- Fills a notch in a display's top edge and holds the call camera there.
- Datum: the middle of the notch's floor, at its back. The notch is 80 mm wide, 15 high and 25 deep, open above, in front and behind, with 3.2 mm radii in its lower corners.
- Screw holes for 2.2 mm tapping screws in the floor: 32 mm to each side, 7 and 18 mm forward.
- Camera: 44 x 11 x 16 mm, 1 W, two lenses 22 mm apart looking forward. Its lead enters its underside, 13 mm forward of the datum, from a duct that opens in the floor, 18 mm wide and from the back to 19 mm forward.
- A hatch, 37 x 27 x 1.5 mm, covers the lead's duct at the back and laps 6.5 mm over this part.
- The display's outer edges are rounded to 2 mm; the joint should hardly show.
- 20 a year, white.

A small box with a pocket, cross holes and a recess at the back suits powder printing in PA12, painted to match the display.

It is 79.4 mm wide, which leaves 0.3 mm at each side, and carries on the display's 2 mm edge. Its lower corners are rounded to fit the notch.

The camera goes in from below, into a pocket 0.2 mm larger than itself, and is glued. The skin in front of it is 1.9 mm, with two 7.5 mm holes for the lenses. The lead comes into it from below. Behind it, 3.5 mm stay free for air. Three small holes high in the back let the camera's warmth out.

Four screws go down from the top. Their heads sink 8 mm, so a 13 mm screw still reaches 6 mm into the display. A recess 1.5 mm deep takes the hatch flush.

The part in CadQuery (millimetres):

```python
"""Camera cover. The middle of the notch's floor, at its back, lies at (0, 199, 25); y points up and z forward."""

import cadquery as cq

GAP = 0.6
BOND = 0.1
CASE = (656, 428)
CASE_D = 50
CASE_EDGE = 2
STEP_D = 25
COVER_T = 1.5
POD_W, POD_Y, POD_SCREWS = 80, 199, [(sx * 32, z) for sx in (-1, 1) for z in (32, 43)]
POD_VENTS, POD_VENT_Y, CALL_CAMERA, CALL_LENS_X = ((-9, 2.5), (0, 3.5), (9, 2.5)), 208.5, (44, 11, 16), 11
HATCH = (37, 27)
HATCH_Y = 192
HATCH_R = 3
MILL_R = 3.2  # inside corners of the housing
UP = (True, True, False)

TOP_EDGE = CASE[1] / 2

HATCH_SEAT = (
    cq.Workplane("XY", origin=(0, HATCH_Y, STEP_D))
    .box(HATCH[0] + GAP, HATCH[1] + GAP, COVER_T, centered=UP)
    .edges("|Z")
    .fillet(HATCH_R + GAP / 2)
)
POD_HEAD = POD_Y + 7  # where the heads of its screws bear

cover = (
    cq.Workplane("XY", origin=(0, (POD_Y + TOP_EDGE) / 2, STEP_D))
    .box(POD_W - GAP, TOP_EDGE - POD_Y, CASE_D - STEP_D, centered=UP)
    .edges("|X and >Y")
    .fillet(CASE_EDGE)
    .edges("|Z and <Y")
    .fillet(MILL_R)
)

camera = cq.Workplane("XY", origin=(0, POD_Y + CALL_CAMERA[1] / 2, STEP_D + 3.5)).box(
    CALL_CAMERA[0] + 2 * BOND, CALL_CAMERA[1] + 2 * BOND, CASE_D - STEP_D - 5.5 + BOND, centered=UP
)
cover = cover.cut(camera).cut(HATCH_SEAT)

cover = (
    cover.copyWorkplane(cq.Workplane("XY", origin=(0, POD_Y + CALL_CAMERA[1] / 2, CASE_D)))
    .pushPoints([(s * CALL_LENS_X, 0) for s in (-1, 1)])
    .hole(7.5, 3)
)
for x, d in POD_VENTS:
    cover = cover.cut(cq.Workplane("XY", origin=(x, POD_VENT_Y, STEP_D)).circle(d / 2).extrude(4))

cover = (
    cover.copyWorkplane(cq.Workplane("ZX", origin=(0, TOP_EDGE, 0)))
    .pushPoints([(z, x) for x, z in POD_SCREWS])
    .cboreHole(2.6, 5, TOP_EDGE - POD_HEAD)
)

result = cover
```
